Above a milling robot's forearm, a long stainless tube guides the spindle's cable. Two posts, 260 mm apart, carry it on the elbow housing.

Needs:

- Foot on a machined iron pad, 100 mm along the tube and 92 mm across.
- Tube: 42.4 mm outside, its axis 142 mm above the pad and parallel to it.
- A separate half-clamp presses the tube down from above with two M8 × 45 screws, 59 mm apart across the tube. It is 30 mm thick and leaves a 2 mm gap when tight.
- The tube overhangs the front post by 1,060 mm. A snagged cable may pull its end sideways with 300 N, which puts 1.5 kN on that post at tube height.
- The tube must come out without unbolting the posts.
- 800 a year; foam dust and water.

Each post is an upright with a half-round seat on top and a foot below. The seat is cut 1 mm short of the tube's centre, which gives half of the clamp's gap, so the screws grip the tube and not the block.

The two M8 threads beside the tube set the width: 59 mm between screws, with about 4.5 mm of metal outside each thread, makes 76 mm. The column is 36 mm thick. With 1.5 kN at 142 mm it sees 213 N m / 34,700 mm³ = 6 MPa, so aluminium is plenty.

The foot is 86 × 76 × 14 mm and fits the pad. Its four M8 screws stand at ±31 and ±24 mm, outside the column, so a key reaches them from above.

Both posts are milled from sawn 6061-T6 blocks. Two side cuts, 25 mm deep, form column and foot together. Bare aluminium stands the dust and water.

The part in FreeCAD (millimetres):

```python
"""Boom post."""

import math
import FreeCAD as App
import Part
from FreeCAD import Vector

M8_PITCH, M8_CORE, M8_CLEAR = 1.25, 6.8, 9
BOOM_D = 42.4
BOOM_HEIGHT = 142


def corners(w, h, x=0, y=0):
    return [(x + i * w / 2, y + j * h / 2) for i, j in ((1, -1), (1, 1), (-1, 1), (-1, -1))]


POST_FOOT, POST_COLUMN, POST_WIDTH = (86, 14), 36, 76
CLAMP_GAP, CLAMP_HEIGHT = 2, 30
CLAMP_BOLT_LENGTH = 45
POST_BLOCK = (POST_FOOT[0], POST_WIDTH, BOOM_HEIGHT - CLAMP_GAP / 2)

post = Part.makeBox(*POST_BLOCK, Vector(-POST_BLOCK[0] / 2, -POST_BLOCK[1] / 2, 0))

# Column sides, down to the foot
side_depth = (POST_FOOT[0] - POST_COLUMN) / 2
for x in (POST_COLUMN / 2, -POST_COLUMN / 2 - side_depth - 1):
    post = post.cut(Part.makeBox(side_depth + 1, POST_WIDTH + 20, 140,
                                 Vector(x, -POST_WIDTH / 2 - 10, POST_FOOT[1])))

# Boom seat
post = post.cut(Part.makeCylinder(BOOM_D / 2, POST_COLUMN + 2,
                                  Vector(-POST_COLUMN / 2 - 1, 0, BOOM_HEIGHT), Vector(1, 0, 0)))

# Clearance holes in the foot
for x, y in corners(62, 48):
    post = post.cut(Part.makeCylinder(M8_CLEAR / 2, POST_FOOT[1] + 2, Vector(x, y, -1)))

# Tapped holes for the clamp bolts
engaged = CLAMP_BOLT_LENGTH - (CLAMP_HEIGHT + CLAMP_GAP)
thread_depth = math.ceil(engaged + 2 * M8_PITCH)
core_depth = math.ceil(thread_depth + 2 * M8_PITCH)
r = M8_CORE / 2
tip = 0.6 * r
top = POST_BLOCK[2]
for x, y in corners(0, 59)[:2]:
    post = post.cut(Part.makeCylinder(8 / 2, thread_depth + 1, Vector(x, y, top - thread_depth)))
    post = post.cut(Part.makeCylinder(r, core_depth + 1, Vector(x, y, top - core_depth)))
    post = post.cut(Part.makeCone(0, r, tip, Vector(x, y, top - core_depth - tip)))

result = post.removeSplitter()
Part.show(result)
```
